Central body of a water-cooled spindle motor. Datum: front face, z rearward.

- **Stator:** 60.04 mm outside, shrunk in at z 32 to 92. Coil ends, 54 mm across, reach z 14 and 110.
- **Front housing:** 62 mm spigot, 5 long; four M4 on a 69 mm circle at 0°, 90°...
- **Outer sleeve:** 76 mm bore, 80 outside, shrunk on from the rear; its front 1.9 mm is bored 78.4.
- **Rear bearing:** 26 x 8 at z 139 to 147, sliding. Its springs stand on a floor at z 134.7; a 14 mm shaft passes.
- **Rear cap:** seats at z 142, 46 mm bore; four M4 on 69 mm at 45°, 135°...; water ports at radius 30, ±26°.
- **Bearing cover:** at z 148, on a 36 mm circle: M3 at 0°, 120°, 240°, earth screw M4 at 60°, 6 mm lead sleeving at 180°.
- **Duty:** remove 300 W with 3 L/min; tight at 3 bar.
- 3,000 a year.

The body has to cool the stator, seal the water and keep the rear bearing in line. C45 steel expands like the bearing, so the sliding seat, bored 26.01 mm, keeps its play when warm. Wet faces are nickel plated against rust.

It is turned from bar, and six channels are milled in the outside. Their floors lie 33 mm from the axis, leaving at least 3 mm of steel over the stator. Notches at alternate ends of the ribs put the channels in series. The rib between the ports stays whole, or water would short-circuit. An island in each channel carries the sleeve.

Grooves of 73 mm diameter near both ends take O-rings of 2 mm cord: 1.5 mm of depth gives 25% squeeze. A 78 mm rim at the front stops the sleeve. Inside, the bore steps from 60 to 58 mm at z 92 as the stator's stop, which still clears the coil end by 2 mm all round.

CAD program (CadQuery, mm):

```python
"""Body."""

import cadquery as cq
from math import cos, dist, radians, sin

CASE_D, CASE_L = 80, 188  # h7, for a standard 80 mm spindle clamp
FLANGE_L, CAP_L = 18, 28
BODY_L = CASE_L - FLANGE_L - CAP_L
BOLT_CIRCLE = 69  # M4 screws of flange and cap
REAR_D = 26  # 7000C
REAR_SEAT = REAR_D + 0.01
WAVE_T = 0.3
WAVE_H = 1.4
WAVES = 4  # nested: 160 N keeps the front pair seated against the cutter's pull
SPRING_H = WAVE_H + (WAVES - 1) * WAVE_T
CORE_AT, CORE_L = 50, 60
REAR_AT = 157
SPACER_T = 2
SPIGOT_D = 62
STATOR_D = 60
JACKET_D, JACKET_GRIP = 76, 0.02  # the body's nickel adds 0.04 to the grip
RIM_D, RIM_L = 78, 2  # stop for the sleeve
SEAL_D = 73
SEAL_W = 3
SEAL_AT = 14.5
CHANNELS, CHANNEL_W, CHANNEL_FLOOR, CHANNEL_AT = 6, 30, 33, 18
LANE_W = 12  # each channel is two lanes round an island that carries the sleeve
NOTCH_R, NOTCH_W, NOTCH_AT = 25, 14, 26
WATER_D, RISER_AT, PORT_L = 5, 21, 24
SEAT_D, SEAT_PLAY, SEAT_L, SEAT_CIRCLE, LEAD_HOLE = 46, 0.1, 6, 36, 6  # boss round the rear bearing
MOUTH_L, STOP_D, STOP_END, POCKET_D, POCKET_END, TAIL_HOLE = 7, 58, 113, 48, 132, 16
STATOR_END, SPRING_AT = CORE_AT + CORE_L - FLANGE_L, REAR_AT - SPACER_T - SPRING_H - FLANGE_L
BODY_OUTSIDE = [(RIM_D, 0, 0.3), (RIM_D, RIM_L), (JACKET_D + JACKET_GRIP, RIM_L), (JACKET_D + JACKET_GRIP, BODY_L, 0.5),
                (SEAT_D - SEAT_PLAY, BODY_L), (SEAT_D - SEAT_PLAY, BODY_L + SEAT_L, 0.4)]
BODY_BORE = [(SPIGOT_D, 0, 0.5), (SPIGOT_D, MOUTH_L), (STATOR_D, MOUTH_L + 3), (STATOR_D, STATOR_END),
             (STOP_D, STATOR_END), (STOP_D, STOP_END), (POCKET_D, STOP_END)]
BODY_POCKET = [(POCKET_D, POCKET_END), (TAIL_HOLE, POCKET_END)]
BODY_SEAT = [(TAIL_HOLE, SPRING_AT), (REAR_SEAT, SPRING_AT), (REAR_SEAT, BODY_L + SEAT_L, 0.4)]
TAPPED = {2.5: (6, 7.5), 3: (9, 11), 4: (9.5, 11.5)}  # blind screw holes: depth of thread and of drilling
PORT_R, PORT_ANGLE = 30, 26
EARTH_ANGLE = 60


def circle(diameter, angles):
    """Points on a circle about the axis."""
    return [(diameter / 2 * cos(radians(a)), diameter / 2 * sin(radians(a))) for a in angles]


FLANGE_HOLES = circle(BOLT_CIRCLE, range(0, 360, 90))
CAP_HOLES = circle(BOLT_CIRCLE, range(45, 360, 90))
PORTS = circle(2 * PORT_R, (PORT_ANGLE, -PORT_ANGLE))
LID_HOLES = circle(SEAT_CIRCLE, range(0, 360, 120))
LEAD_WAY = (-SEAT_CIRCLE / 2, 0)
EARTH_HOLE = circle(SEAT_CIRCLE, [EARTH_ANGLE])[0]
CHANNEL_L = BODY_L - 2 * CHANNEL_AT
CHANNEL_STEP = 360 / CHANNELS
CHANNEL_ANGLES = [(k + 0.5) * CHANNEL_STEP for k in range(CHANNELS)]
FRONT_NOTCHES = [k * CHANNEL_STEP for k in range(1, CHANNELS, 2)]
REAR_NOTCHES = [k * CHANNEL_STEP for k in range(2, CHANNELS, 2)]  # the rib between the ports stays whole
RISER_OFFSET = PORT_R * sin(radians(CHANNEL_ANGLES[0] - PORT_ANGLE))
RISERS = {CHANNEL_ANGLES[0]: -RISER_OFFSET, CHANNEL_ANGLES[-1]: RISER_OFFSET}
RISER_L = CHANNEL_FLOOR - PORT_R + 1


def chamfered(outline):
    """A closed outline as (radius, z) points, with its chamfers cut."""
    corners = [(p[0] / 2, p[1]) for p in outline]
    points = []
    for k, (corner, given) in enumerate(zip(corners, outline)):
        if len(given) == 2:
            points.append(corner)
            continue
        for other in (corners[k - 1], corners[(k + 1) % len(corners)]):
            points.append(tuple(a + (b - a) * given[2] / dist(corner, other) for a, b in zip(corner, other)))
    return points


def on_face(z, points):
    """Places for holes in a face across the axis."""
    return cq.Workplane("XY", origin=(0, 0, z)).pushPoints(points)


body = (
    cq.Workplane("XZ")
    .polyline(chamfered(BODY_BORE + BODY_POCKET + BODY_SEAT + BODY_OUTSIDE[::-1]))
    .close()
    .revolve(360, (0, 0, 0), (0, 1, 0))
)
for z in (SEAL_AT, BODY_L - SEAL_AT):
    body = body.cut(on_face(z - SEAL_W / 2, [(0, 0)]).circle(CASE_D / 2).circle(SEAL_D / 2).extrude(SEAL_W))

lanes = (
    cq.Sketch()
    .rect(CHANNEL_W, CHANNEL_L)
    .vertices()
    .fillet(LANE_W / 2)
    .reset()
    .rect(CHANNEL_W - 2 * LANE_W, CHANNEL_L - 2 * LANE_W, mode="s")
)
channel = cq.Workplane("YZ", origin=(CHANNEL_FLOOR, 0, BODY_L / 2)).placeSketch(lanes).extrude(JACKET_D)
for angle in CHANNEL_ANGLES:
    body = body.cut(channel.rotate((0, 0, 0), (0, 0, 1), angle))
for angle, offset in RISERS.items():  # joins the first and the last channel to their ports
    riser = (
        cq.Workplane("YZ", origin=(CHANNEL_FLOOR, offset, BODY_L - RISER_AT))
        .circle(WATER_D / 2)
        .extrude(-RISER_L)
    )
    body = body.cut(riser.rotate((0, 0, 0), (0, 0, 1), angle))
for z, ribs in ((NOTCH_AT, FRONT_NOTCHES), (BODY_L - NOTCH_AT, REAR_NOTCHES)):  # the water crosses the ribs at alternate ends
    notches = on_face(z - NOTCH_W / 2, circle(2 * (CHANNEL_FLOOR + NOTCH_R), ribs)).circle(NOTCH_R).extrude(NOTCH_W)
    body = body.cut(notches)

body = (
    body
    .cut(on_face(BODY_L, PORTS).circle(WATER_D / 2).extrude(-PORT_L))
    .cut(on_face(0, FLANGE_HOLES).circle(4 / 2).extrude(TAPPED[4][1]))
    .cut(on_face(BODY_L, CAP_HOLES).circle(4 / 2).extrude(-TAPPED[4][1]))
    .cut(on_face(BODY_L + SEAT_L, [EARTH_HOLE]).circle(4 / 2).extrude(-TAPPED[4][1]))
    .cut(on_face(BODY_L + SEAT_L, LID_HOLES).circle(3 / 2).extrude(-TAPPED[3][1]))
    .cut(on_face(BODY_L + SEAT_L, [LEAD_WAY]).circle(LEAD_HOLE / 2).extrude(-(BODY_L + SEAT_L - POCKET_END)))
)

result = body
```
